Wire passes from slot to slot over the end of a stepper motor's stator stack; this part carries it there and insulates it from the steel. With the stack's end as datum, it covers eight poles 7 mm wide, whose shoes begin 28.7 mm from the axis and whose slots end at 37 mm. Slot liners stand 1.6 mm out beside the poles and can locate it. The end turns build 6 mm high, between 27.9 and 36.7 mm out, and must not slip toward the bore. Around it is an eight-sided room, 39.6 mm from axis to wall at the stack and narrowing by 2.3°; inside it is a bearing hub of up to 25.5 mm radius. At the front, ribs run from the hub into the room's corners, 13.5 mm above the stack. The copper reaches 125 °C. We need 5,000 a year for the front, and as many from the same tool for the rear, where the part must also carry and hold a 1.2 mm circuit board above the end turns.

Eight pads joined by a rim make this one moulding, in flame-retardant nylon with 30% glass for stiffness under hot, tight wire.

The pads are 2.4 mm thick and 6.8 mm wide on the pole necks, so they drop between the liners' ends with little play. Their edges are chamfered by 0.4 mm, which leads the liners in below and eases the wire's bend above. A fence 1.5 mm thick at the inner end of each pad holds the turns off the bore.

With the pads, the end turns reach 8.4 mm. The rim is 8.7 mm high, so a board laid on it clears them. Its outer flats lie 38.7 mm from the axis, inside the room's sloping wall. Eight pegs of 1.6 mm stand in the corners, 3.6 mm high: 1.2 mm passes the board and the rest is plastic for a hot-staked head. At the front end they simply stay unused: their tips, 12.3 mm above the stack, clear the ribs by 1.2 mm. The rim, fences and pegs have 0.6° of draft. The pads' edges have none, as they stand upright for only 1.6 mm between their chamfers; the same draft there would take just 0.02 mm, so the toolmaker may add it.

The model, in CadQuery:

```python
"""End insulator."""

from math import cos, radians, sin, tan
import cadquery as cq

POLES = 8
POLE_PITCH = 360 / POLES
POLE_W = 7
NECK_AT = 28.7  # axis to the foot of the pole shoe
SHOE_ANGLE = 33  # slope of the shoe's back
YOKE_AT = 37  # axis to the back of the winding slots
BACK_R = 16
GLUE_LINE = 0.05
INSULATOR_T, INSULATOR_PLAY = 2.4, 0.1
INSULATOR_OUT, INSULATOR_R = 38.7, 3  # axis to its outer flats
INSULATOR_HOLE = 52.4
RIM_H = 8.7
SHOE_PAD_W = 11  # over a pole's shoe
FENCE_W, FENCE_T = 8.6, 1.5  # holds the end turns off the bore
PEG_AT, PEG_D, PEG_H = 39.8, 1.6, 3.6
MOULD_DRAFT, MOULD_FILLET = 0.6, 0.4
COIL_AT = 27.9
POLE_ANGLES = [k * POLE_PITCH for k in range(POLES)]
SLOT_ANGLES = [a + POLE_PITCH / 2 for a in POLE_ANGLES]


def polar(r, angle):
    return r * cos(radians(angle)), r * sin(radians(angle))


def slope(length, angle):
    return length * tan(radians(angle))


def octagon(apothem, corner_r):
    corner_at = apothem / cos(radians(POLE_PITCH / 2))
    return cq.Sketch().regularPolygon(corner_at, POLES, POLE_PITCH / 2).vertices().fillet(corner_r)


def pole_pad():
    """Covers the end of one pole, along +x. Its edges lead the liners in below, and ease the wire's bend above."""
    inner, outer = INSULATOR_HOLE / 2, (YOKE_AT + INSULATOR_OUT) / 2 + MOULD_FILLET
    side, neck = POLE_W / 2 - INSULATOR_PLAY, NECK_AT - INSULATOR_PLAY
    half = [(outer, side), (neck, side), (neck - slope(SHOE_PAD_W / 2 - side, SHOE_ANGLE), SHOE_PAD_W / 2), (inner, SHOE_PAD_W / 2)]
    pad = (
        cq.Workplane("XY")
        .polyline(half + [(x, -y) for x, y in half[::-1]])
        .close()
        .extrude(INSULATOR_T)
        .faces("|Z")
        .edges()
        .chamfer(MOULD_FILLET)
    )
    fence = (
        cq.Workplane("XY", origin=(COIL_AT - GLUE_LINE - FENCE_T / 2, 0, INSULATOR_T / 2))
        .placeSketch(cq.Sketch().rect(FENCE_T, FENCE_W).vertices().fillet(MOULD_FILLET))
        .extrude(RIM_H - INSULATOR_T / 2, taper=MOULD_DRAFT)
    )
    return pad.union(fence)


def insulator_body():
    """A rim round the end turns, with a pad for each pole. z = 0 lies on the stack's end; the slot liners stand out between the pads."""
    pad = pole_pad()
    opening = (
        cq.Workplane("XY")
        .placeSketch(octagon(YOKE_AT + INSULATOR_PLAY, BACK_R + INSULATOR_PLAY))
        .extrude(RIM_H, taper=-MOULD_DRAFT)
    )
    body = (
        cq.Workplane("XY")
        .placeSketch(octagon(INSULATOR_OUT, INSULATOR_R))
        .extrude(RIM_H, taper=MOULD_DRAFT)
        .cut(opening)
    )
    inner_edges = body.faces("<Z").val().innerWires()[0].Edges()
    body = body.newObject(inner_edges).chamfer(MOULD_FILLET / 2)
    for angle in POLE_ANGLES:
        body = body.union(pad.rotate((0, 0, 0), (0, 0, 1), angle))
    return body


def peg_places():
    return [polar(PEG_AT, a) for a in SLOT_ANGLES]


pegs = (
    cq.Workplane("XY", origin=(0, 0, RIM_H))
    .pushPoints(peg_places())
    .circle(PEG_D / 2)
    .extrude(PEG_H, taper=MOULD_DRAFT)
)

result = insulator_body().union(pegs)
```
